Cylinder ends on a manipulator arm sit in the middle of long pins and must not wander sideways. Design the spacer that fills the room on each side.

There are two places, and one spacer should suit both. In the arm, plates stand 86 mm apart and the cylinder's eye measures 24.6 mm over its bronze bush flanges. In the base, plates stand 110 mm apart and the cylinder's tail measures 48.6 mm over them. The pins are 19.93 mm in diameter; the flanges are 30 mm across, with a bore edge of 20.8 mm. The cylinder end swings slowly against the spacer, with up to 200 N of side thrust. Sea water and silt, no grease. Eight per vehicle, 48 a year.

Both places leave the same room: (86 − 24.6) / 2 and (110 − 48.6) / 2 are each 30.7 mm. A length of 30.5 mm fits both, with 0.2 mm of play a side so that nothing binds.

Acetal slides on bronze without grease and doesn't corrode. It is turned from bar, bored and parted off.

The 20.2 mm bore slips over the pin by hand. The outside is 26 mm, inside the 30 mm flange. After 0.4 mm chamfers, the end face runs from 21 to 25.2 mm in diameter, or 152 mm². At 200 N that is 1.3 MPa, light for acetal.

The model, in build123d:

```python
"""Long sleeve."""

from build123d import *

PIN = 20
SLEEVE_D = 26
ARM_GAP = 86
EYE_W = 21
BELOW, ABOVE = (Align.CENTER, Align.CENTER, Align.MAX), (Align.CENTER, Align.CENTER, Align.MIN)


def drill(d, depth, *places):
    with Locations(*places):
        Cylinder(d / 2, depth, align=BELOW, mode=Mode.SUBTRACT)


EYE_FORK = EYE_W + 4
LONG_SLEEVE = (ARM_GAP - EYE_FORK) / 2
outer = SLEEVE_D
inner = PIN + 0.2
length = LONG_SLEEVE
lead = 0.4

with BuildPart() as part:
    Cylinder(outer / 2, length, align=ABOVE)
    drill(inner, length, (0, 0, length))
    if lead:
        chamfer(part.edges().filter_by(GeomType.CIRCLE), lead)

result = part.part
```
